- Bonded inside each of two side covers, left and right; it locates the cover on a flat deck. Need: 400 a year.
- Datum: the deck's top, above the middle between the drive wheels and 6 behind the deck's own centre; x forward, y outward, mm.
- Cover's inner face: a rounded square, 216 ahead and 203 aside. The covers meet at y = 0; a rear door starts at x = −45.
- The cover slides on from its side. One of the two must also slide 3.8° off square, its inner end pointing forward.
- Front: a shoulder screw at (190, 34), 7 across and 6.1 high under an 11 head.
- Rear: two M4 threads at (−44, 171) and (−20, 171), reached through the door's opening.
- Keep clear: a tray to x 168, y 124; posts to x 110, y 145; a grommet, 30 across, at (186, 0); on the left, a second such grommet at (12, 140) and a camera lead, 3 across, at (208, 50); on the right, a socket, 28 across, at (−72, 162).
- Load: the cover's weight and knocks.

Nobody can reach a screw at the front once the cover is on, so the rib hooks there and is screwed only at the rear. A 7.4 mm slot, open toward the centre line, slides under the shoulder screw's head. It is cut twice, square and turned by 3.8°, so it widens and accepts both directions of travel. That lets one flat part serve both covers, turned over for the other side. I rout it from 6 mm ABS sheet, which bonds to an ABS cover; a laser would melt the edge and give off hydrogen cyanide. Such sheet can come 0.3 mm too thick or too thin. Thick sheet would not go under the head, so one face is first skimmed all over to 6.0 mm. That leaves 0.1 mm under the 6.1 mm shoulder; the thinnest sheet, 5.7 mm, leaves 0.4 mm, by which the cover's front can lift. The outer edge follows the cover's inside. The inner edge runs at x 173 and y 156, clear of tray and posts and 1 mm outside the left grommet, which leaves a rim over 40 mm wide at front and side and about 20 mm at the corner. A 34 mm cut clears the front grommet and a 14 mm notch passes the camera lead. The rib reaches back to x = −55, just far enough to hold both rear screws.

The model, in CadQuery:

```python
"""Lower rib. One in each lower shell, which slides on from its side: the slot goes under the shoulder screw's head at the front, and two screws hold the rear.
Drawn for the left; z = 0 is half way up the rib, 3 above the deck."""

import math
import cadquery as cq

BODY = [(230, -265, 265, 270), (253, -265, 265, 270), (262, -261, 261, 266), (280, -242, 246, 245), (305, -228, 237, 230), (355, -214, 226, 214),
        (455, -202, 214, 201), (545, -195, 208, 195), (700, -187, 205, 188), (800, -183, 203, 185), (880, -176, 198, 180), (1000, -158, 182, 164)]
FULLNESS = 2.85  # 2 is an ellipse, more is squarer
DRAFT = 3  # the half shells lean this much at their parting
WALL = 3
SEAM, BOND = 0.5, 0.2  # gap between covers; glue line
RIB = 6
DOOR_X = -45
TANK_DECK_Z = 400
KEEPER = (7, 7)
LOWER_RIB_ROOM, LOWER_RIB_SCREWS = (173, 156), [(x, y) for y in (171, -171) for x in (-44, -20)]  # the screws are reached through the door's opening
RIB_KEEPER, RIB_NOTCH_TURN, SHELL_SLANT = (190, 34), 14, 3.8  # the shoulder screw; the camera lead's notch, as an angle from the nose; how far off square the right shell slides
GROMMET_HOLE = 26
TANK_DECK_WAYS = [(12, 140), (186, 0)]
CLEAR = {3: 3.4, 4: 4.5, 5: 5.5, 6: 6.6}  # clearance holes


def sin(degrees):
    return math.sin(math.radians(degrees))


def cos(degrees):
    return math.cos(math.radians(degrees))


def tan(degrees):
    return math.tan(math.radians(degrees))


def punch(points, d):
    """Pins that cut round holes through the rib."""
    return cq.Workplane("XY").pushPoints(points).circle(d / 2).extrude(RIB, both=True)


def row_at(rows, z):
    """A row at any height, on curves through the given rows that never overshoot them."""
    def rate(i, j):
        a, b = [(rows[m + 1][j] - rows[m][j]) / (rows[m + 1][0] - rows[m][0]) for m in (max(i - 1, 0), min(i, len(rows) - 2))]
        return 2 * a * b / (a + b) if a * b > 0 else 0

    k = max(0, min(len(rows) - 2, sum(row[0] <= z for row in rows) - 1))
    step = rows[k + 1][0] - rows[k][0]
    t = max(0, (z - rows[k][0]) / step)
    return [(1 + 2 * t) * (1 - t) ** 2 * rows[k][j] + t * t * (3 - 2 * t) * rows[k + 1][j] + step * t * (1 - t) * ((1 - t) * rate(k, j) - t * rate(k + 1, j)) for j in range(1, len(rows[0]))]


def squircle(turn):
    reach = (abs(cos(turn)) ** FULLNESS + abs(sin(turn)) ** FULLNESS) ** (-1 / FULLNESS)
    return reach * cos(turn), reach * sin(turn)


def skin(z, turn):
    """The point of the skin at a height and an angle from the nose."""
    (rear, front, width), (u, v) = row_at(BODY, z), squircle(turn)
    lean = tan(DRAFT) * width * abs(v)
    return cq.Vector((rear + front) / 2 + ((front - rear) / 2 - lean) * u, width * v, z)


def outward(z, turn):
    return (skin(z, turn + 0.1) - skin(z, turn - 0.1)).cross(skin(z + 1, turn) - skin(z - 1, turn)).normalized()


def beneath(z, turn, depth):
    """The point (x, y) at height z that lies depth under the skin."""
    level = z
    for _ in range(3):
        point = skin(level, turn) - outward(level, turn) * depth
        level += z - point.z
    return point.x, point.y


def contour(z, depth, first, last):
    count = max(6, 2 * round((last - first) / 22))
    return [beneath(z, first + (last - first) * k / count, depth) for k in range(count + 1)]


# the left half of the body's outline
outline = contour(TANK_DECK_Z + RIB, WALL + BOND / 2, 0, 180)
part = (
    cq.Workplane("XY")
    .spline(outline, parameters=list(range(len(outline))))
    .close()
    .extrude(RIB / 2, both=True)
)

room = (
    cq.Workplane("XY")
    .box(500, 2 * LOWER_RIB_ROOM[1], 2 * RIB)
    .edges("|Z")
    .fillet(58)
    .translate((LOWER_RIB_ROOM[0] - 250, 0, 0))
)
part = part.cut(room).cut(punch(TANK_DECK_WAYS[1:], GROMMET_HOLE + 8))

slot_width = KEEPER[0] + 2 * BOND
slot = (
    cq.Workplane("XY")
    .center(0, -RIB_KEEPER[1])
    .slot2D(2 * RIB_KEEPER[1] + slot_width, slot_width, 90)
    .extrude(RIB, both=True)
)
for turn in (0, SHELL_SLANT):
    part = part.cut(slot.rotate((0, 0, 0), (0, 0, 1), turn).translate((*RIB_KEEPER, 0)))

part = part.intersect(
    cq.Workplane("XY")
    .box(300, 300, 2 * RIB, centered=(False, False, True))
    .translate((DOOR_X - 10, SEAM, 0))
)
part = part.cut(punch(LOWER_RIB_SCREWS[:2], CLEAR[4]))
part = part.cut(punch([beneath(TANK_DECK_Z, RIB_NOTCH_TURN, 5)], 14))  # for the camera's lead

result = part
```
